Three cables leave the backpack of a powered exoskeleton through a window on each side, and they flex with every step. We need something that closes the window, keeps the cables off its edge and holds them apart.

The window is 46 × 28 mm with 8 mm corners, in a printed nylon wall 3 mm thick. The cables are 9, 6 and 3 mm across. Their plugs are crimped on before assembly and are much bigger than the cables, so nothing can be threaded through a plain hole. The inner face of the wall is flat for at least 7 mm all round the window. The right window mirrors the left, and I'd like one part for both. Two a year.

Plugs that are already fitted rule out a closed ring, so this is a flat rubber sheet with a slit. EPDM 3 mm thick is soft enough for the lips to part and springs back round the cables.

The outline is 58 × 40 mm, which overlaps the window by 6 mm all round for glue on the inside of the wall. Three holes of 9, 6 and 3 mm match the cables. They are staggered, which leaves more rubber between them.

A 1 mm slit joins the holes and runs on to 21.5 mm from the middle. It stops 1.5 mm short of the window's edge, so the glued border stays whole and the sheet can't gape.

A flat part with straight-through cuts can be turned over, and serves the mirrored window too. Laser cutting from sheet needs no mould, which two pieces would never repay.

CAD program (build123d, mm):

```python
"""Cable grommet."""

import math
from functools import cache
from build123d import *

PACK_WINDOW = (46, 28)
GROMMET_T, GROMMET_HOLES = 3, {9: (10, 3), 6: (-6, -4), 3: (-15, 6)}  # cable: its place in the window, outward and up


def boss(d, z0, z1, spots=((0, 0),), mode=Mode.ADD):
    with Locations(*[(x, y, (z0 + z1) / 2) for x, y in spots]):
        Cylinder(d / 2, abs(z1 - z0), mode=mode)


def holes(d, z0, z1, spots=((0, 0),), mouth=None):
    """Holes from the face at z0 to z1; mouth is the diameter of a 90 degree lead-in or countersink at z0."""
    boss(d, z0, z1, spots, Mode.SUBTRACT)
    if mouth:
        deep = (mouth - d) / 2
        with Locations(*[(x, y, z0 + math.copysign(deep / 2, z1 - z0)) for x, y in spots]):
            Cone(*((mouth / 2, d / 2) if z1 > z0 else (d / 2, mouth / 2)), deep, mode=Mode.SUBTRACT)


def channel(way, wide, z):
    """Slots from each point of a way to the next."""
    with BuildSketch(Plane.XY.offset(z)) as slots:
        for a, b in zip(way, way[1:]):
            with Locations((Vector(a) + Vector(b)) / 2):
                SlotCenterToCenter(math.dist(a, b), wide, rotation=math.degrees(math.atan2(b[1] - a[1], b[0] - a[0])))
    return slots.sketch


@cache
def make_cable_grommet():
    """Closes a window from inside and grips the three cables; the lips of its slit part to let their plugs through."""
    with BuildPart() as grommet:
        with BuildSketch():
            RectangleRounded(PACK_WINDOW[0] + 12, PACK_WINDOW[1] + 12, 12)
        extrude(amount=GROMMET_T / 2, both=True)
        for d, at in GROMMET_HOLES.items():
            holes(d, -GROMMET_T, GROMMET_T, [at])
        way = [(PACK_WINDOW[0] / 2 - 2, 0), *GROMMET_HOLES.values()]
        extrude(channel(way, 1, 0), GROMMET_T, both=True, mode=Mode.SUBTRACT)
    return grommet.part


result = make_cable_grommet()
```
